Under a field rover's electronics lies a drawer for power equipment. It pulls out to the rear for service. Needed: one a year.

Contents:
- battery pack 104 x 50 x 72 mm, 0.62 kg
- charge controller 110 x 56 x 25 mm, two screws 100 mm apart
- terminal strip 56 x 18 mm, two screws 48 mm apart
- contactor, 40 mm across and 58 high, two screws 48 mm apart

Reached from behind: a selector and two fuse holders with M12 bushes, a rocker switch 19 x 12.7 mm, and an M20 cable socket 22 mm left of centre and 62.5 mm up.

Datum: centre line, front support bar, top of the sheet-metal tray it slides on.
- Room: 158 mm wide, 95 high, from 23 mm ahead of the bar to 330 behind it.
- Four M4 screws from below, 50 mm each side of centre, at 0 and 234 mm.
- An M4 shoulder screw from below, on centre at 25 mm, runs in the tray's slot.
- A 1.5 mm sheet lid covers it; its front stays hard to reach.
- Splash, dust, jolts.

A single box with thirteen bosses and a wall full of openings is cheap in effort to print and hopeless to mould for one a year. I print it in PA12 powder, which needs no supports inside, and paint it.

The box is 155 x 305 x 80 mm with 3 mm walls, which leaves 1.5 mm on each side in the tray. The pack stands in a pocket 105 x 51 mm with a rim 20 mm high, so it can't slide. The other units sit on 7 mm bosses, clear of any water on the floor.

The five M4 inserts go in from below, in blind holes 8.5 mm deep, where bosses thicken the floor to 10 mm, so the floor stays closed.

All controls are in the rear wall, and below them a 76 mm wide pull stands out from the foot of the same wall. At the front, a 100 mm lip hooks over the lid's edge. Only two screws are then needed, both at the rear where a hand can reach them.

The model, in build123d:

```python
"""Lower case. A drawer for the reserve pack, the charge controller and the switchgear, which pulls out to the rear.

x = 0 is the centre line, with left at +x; the front support bar lies at y = -137, with the rear at +y; z = 0 is the top of the tray.
BASE_Z, DECK_Z, CASE_Z, CONTROLS_Z and the second figure of CASE_LOOM are heights above the ground."""

from build123d import *

BAR_T = 3
BASE_Z = 148
PILOT = 2.3
FLOOR_BAR_YS = (-137, 97)
DECK_Z = BASE_Z + 2 * BAR_T  # top of the cross bars
CASE_W, CASE_YS, CASE_H, CASE_WALL = 155, (-158, 147), 80, 3
PAN_T = 1.5
CASE_Z = DECK_Z + PAN_T
CASE_SCREWS = [(x, y) for x in (-50, 50) for y in FLOOR_BAR_YS]
GUIDE_Y = -112
PULL = (76, 26, 5)
CASE_HOOK = (100, 9, 2.5)
CASE_LID_SCREWS = [(x, CASE_YS[1] - 6.5) for x in (-71, 71)]
RESERVE = (104, 50, 72)
RESERVE_Y = -78
BOSS_H = 7  # under every board and module
CHARGER_AT, BUS_AT, RELAY_AT = (0, 10), (22, 72), (-44, 68)
SELECTOR_X, FUSE_XS, SWITCH_X, CONTROLS_Z = -48, (-16, 10), 42, 183  # on the rear wall
PANEL_HOLE = 12.4
LOOM_HOLE = 20
CASE_LOOM = (22, 218)
STRIP_HOLES = 48
CUT = Mode.SUBTRACT


def block(xs, ys, zs, mode=Mode.ADD):
    """A box between three pairs of faces."""
    with Locations((sum(xs) / 2, sum(ys) / 2, sum(zs) / 2)):
        Box(abs(xs[1] - xs[0]), abs(ys[1] - ys[0]), abs(zs[1] - zs[0]), mode=mode)


def bosses(spots, d, ends, axis="Z", mode=Mode.ADD):
    """Cylinders along an axis; a spot gives the two other coordinates, in the order x, y, z."""
    middle = sum(ends) / 2
    centres = [{"X": (middle, a, b), "Y": (a, middle, b), "Z": (a, b, middle)}[axis] for a, b in spots]
    with Locations(*centres):
        Cylinder(d / 2, abs(ends[1] - ends[0]), rotation={"X": (0, 90, 0), "Y": (90, 0, 0), "Z": (0, 0, 0)}[axis], mode=mode)


def holes(spots, d, ends, axis="Z"):
    bosses(spots, d, ends, axis, CUT)


def both(size):
    return -size / 2, size / 2


def grid(centre, across, along=0):
    """The corners of a rectangle, or the ends of a line."""
    return sorted({(centre[0] + x, centre[1] + y) for x in both(across) for y in both(along)})


def screw_bosses(spots, floor, pilot=PILOT):
    """Bosses for tapping screws, on a floor whose top is given."""
    bosses(spots, 7, (floor, floor + BOSS_H))
    holes(spots, pilot, (floor - 1.5, floor + BOSS_H))


CHARGER_HOLES, RELAY_HOLES = 100, 48
CASE_MODULE_SCREWS = [*grid(CHARGER_AT, CHARGER_HOLES), *grid(BUS_AT, STRIP_HOLES), *grid(RELAY_AT, 0, RELAY_HOLES)]
CASE_INSERTS = [*CASE_SCREWS, (0, GUIDE_Y)]

front, rear = CASE_YS
wall, lip = (rear - CASE_WALL, rear), CASE_H + PAN_T + 0.3
with BuildPart() as case:
    block(both(CASE_W), CASE_YS, (0, CASE_H))
    fillet(case.edges().filter_by(Axis.Z), 3)
    block(both(CASE_W - 2 * CASE_WALL), (front + CASE_WALL, rear - CASE_WALL), (CASE_WALL, CASE_H), CUT)
    block(both(CASE_W - 2 * CASE_WALL), (front + CASE_WALL, front + CASE_HOOK[1]), (CASE_H - CASE_WALL, CASE_H))
    block(both(CASE_HOOK[0]), (front, front + CASE_WALL), (CASE_H, lip))
    block(both(CASE_HOOK[0]), (front, front + CASE_HOOK[1]), (lip, lip + CASE_HOOK[2]))
    bosses(CASE_LID_SCREWS, 10, (CASE_WALL, CASE_H))
    holes(CASE_LID_SCREWS, 4, (CASE_H - 7, CASE_H))
    with BuildSketch(Plane.XY.offset(CASE_WALL)):
        with Locations((0, RESERVE_Y)):
            Rectangle(RESERVE[0] + 6, RESERVE[1] + 6)
            Rectangle(RESERVE[0] + 1, RESERVE[1] + 1, mode=CUT)
    extrude(amount=20)
    with BuildSketch(Plane.XY.offset(CASE_WALL)):  # the pull
        with Locations((0, rear)):
            RectangleRounded(PULL[0], 2 * PULL[1], 10)
            RectangleRounded(PULL[0] - 14, 2 * PULL[1] - 14, 4, mode=CUT)
            Rectangle(PULL[0], PULL[1], align=(Align.CENTER, Align.MAX), mode=CUT)
    extrude(amount=PULL[2])
    screw_bosses(CASE_MODULE_SCREWS, CASE_WALL)
    bosses(CASE_INSERTS, 11, (CASE_WALL, CASE_WALL + BOSS_H))
    holes(CASE_INSERTS, 5, (0, 8.5))  # for M4 inserts
    holes([(x, CONTROLS_Z - CASE_Z) for x in (SELECTOR_X, *FUSE_XS)], PANEL_HOLE, wall, "Y")
    block((SWITCH_X - 9.65, SWITCH_X + 9.65), wall, (CONTROLS_Z - CASE_Z - 6.5, CONTROLS_Z - CASE_Z + 6.5), CUT)
    holes([(CASE_LOOM[0], CASE_LOOM[1] - CASE_Z)], LOOM_HOLE + 0.4, wall, "Y")

result = case.part
```
